A welded robot frame needs a wall across it beside each pair of castors. Heights are from the top of the floor plate, widths from the robot's centreline, in mm.

- It joins two side walls, 890 apart inside. Their top flanges reach 100 inward, with the underside at 241.
- The deck rests at 244. Two M5 deck screws come down at ±290, 25 from the wall's face toward the robot's middle.
- Two castor wells are welded to the other face, from 157 to 363 each side and up to 109. The wall closes their ends against spray. On uneven floors each can push up with 1,350 N.
- An 80 mm fan or a sounder bolts on at height 100: bore 76, M4 screws on a 71.5 square. Fingers must not reach the blades. Glued baffles close any windows beside the fan, so that its air can't run back.
- Two cable bundles pass in grommets for 55 holes, at ±230, height 192.
- 200 a year, welded and painted with the frame.

The wall has to carry castors, close their wells and still pass air and cables. It is 3 mm S235, laser-cut and folded once, which suits welding and needs no tool at 200 a year.

The top folds 45 toward the robot's middle. That stiffens the edge and gives the deck nuts a seat, 20 from the flange's edge. The flange is 660 long, so it ends 15 short of each side wall's flange. Outside it the web stops at 234 and passes 7 under those flanges.

The fan's opening is cut as eleven slots, 4 high and 7 apart from middle to middle, across the 76 circle, so that the wall is its own finger guard. The blades start 9.5 behind the wall's open face, and behind slots of this height ISO 13857 asks for 2. Seven slots 6.5 high would give about a tenth more open area, but they need 20 to the blades, 10.5 more than there is.

Four windows save about 1 kg. The inner pair ends at 143 from the centreline, clear of the wells at 157. The outer pair starts at 126 up, above the wells' tops at 109. The web therefore stays whole wherever a well needs closing.

The part in build123d (millimetres):

```python
"""Outer cross member. z = 0 is the ground, 30 below the top of the floor plate; the robot's middle lies toward -x."""

import math
from build123d import *

DECK_Z = 278
DECK_T = 4
OUTER_NUT = (422, 290)
SHEET = 3
SHEET_R = 3
FLOOR_Z = 30
FRAME_Z = DECK_Z - DECK_T
WALL_Y = 445
OUTER_X = 447
OUTER_FLANGE = (45, 660)
TRUNK_Y = 230
TRUNK_Z = 222
GROMMET_D = 55
FAN_Z, FAN_BORE, FAN_PITCH = 130, 76, 71.5
CLINCH = {4: (5.4, 7.9), 5: (6.4, 8.7)}  # hole and body of a self-clinching nut
UP = (Align.CENTER, Align.CENTER, Align.MIN)
DOWN = (Align.CENTER, Align.CENTER, Align.MAX)


def outline(points, plane=Plane.XY):
    """A polygon on a plane; a third number rounds that corner."""
    with BuildSketch() as sketch:
        with BuildLine():
            Polyline(*[p[:2] for p in points], close=True)
        make_face()
        for p in points:
            if len(p) > 2:
                fillet(sketch.vertices().sort_by_distance((*p[:2], 0))[0], p[2])
    return plane * sketch.sketch.face()


def folded(path, t, r, plane):
    """The section of a sheet whose middle follows path, with bends of inside radius r."""
    points = [Vector(*p) for p in path]
    ways = [(b - a).normalized() for a, b in zip(points, points[1:])]
    lefts = [Vector(-w.Y, w.X) * (t / 2) for w in ways]
    sides = []
    for side in (1, -1):
        bends = [(*tuple(p + (a + b) * (side / (1 + a.dot(b) / a.dot(a))))[:2], r if a.cross(b).Z * side > 0 else r + t)
                 for p, a, b in zip(points[1:], lefts, lefts[1:])]
        sides.append([tuple(points[0] + lefts[0] * side)[:2], *bends, tuple(points[-1] + lefts[-1] * side)[:2]])
    return outline(sides[0] + sides[1][::-1], plane)


def grid(dx, dy, at=(0, 0)):
    return [(at[0] + i * dx / 2, at[1] + j * dy / 2) for i, j in ((1, 1), (-1, 1), (-1, -1), (1, -1))]


def holes(points, d, plane=Plane.XY, depth=None, mode=Mode.SUBTRACT):
    """Holes square to a plane: right through, or to a depth below it."""
    with Locations(*[plane.location * Pos(*p) for p in points]):
        Cylinder(d / 2, depth or 2000, align=DOWN if depth else Align.CENTER, mode=mode)


def windows(points, size, plane, radius=15):
    for p in points:
        extrude(outline([(*corner, radius) for corner in grid(*size, p)], plane), 20, both=True, mode=Mode.SUBTRACT)


FAN_SCREWS = grid(FAN_PITCH, FAN_PITCH)


def flanged_wall(flange, width):
    """A wall from floor to deck on x = 0 to SHEET; its top flange ends at x = flange."""
    top = FRAME_Z - SHEET / 2
    extrude(folded([(SHEET / 2, FLOOR_Z), (SHEET / 2, top), (flange, top)], SHEET, SHEET_R, Plane.XZ), width / 2, both=True)


def cross_member(flange):
    reach, span = flange
    flanged_wall(-reach, 2 * WALL_Y)
    with Locations(*[(0, k * (span / 2 + 150), FRAME_Z - 10) for k in (1, -1)]):  # the web passes under the side walls' flanges
        Box(200, 300, 20, align=UP, mode=Mode.SUBTRACT)
    holes([(TRUNK_Y, TRUNK_Z), (-TRUNK_Y, TRUNK_Z)], GROMMET_D, Plane.YZ)


with BuildPart() as member:
    cross_member(OUTER_FLANGE)
    with BuildSketch(Plane.YZ):  # grille for the fan or the sounder; slots over 4 high would let fingers reach the blades
        for z in range(-35, 36, 7):
            with Locations((0, FAN_Z + z)):
                SlotOverall(round(math.sqrt(FAN_BORE ** 2 - 4 * z * z)), 4)
    extrude(amount=SHEET, mode=Mode.SUBTRACT)
    windows([(-100, 148), (100, 148)], (86, 184), Plane.YZ, 25)
    windows([(-375, 198), (375, 198)], (90, 84), Plane.YZ, 25)
    holes([(y, FAN_Z + z) for y, z in FAN_SCREWS], CLINCH[4][0], Plane.YZ)
    holes([(OUTER_NUT[0] - OUTER_X, k * OUTER_NUT[1]) for k in (1, -1)], CLINCH[5][0])

result = member.part
```
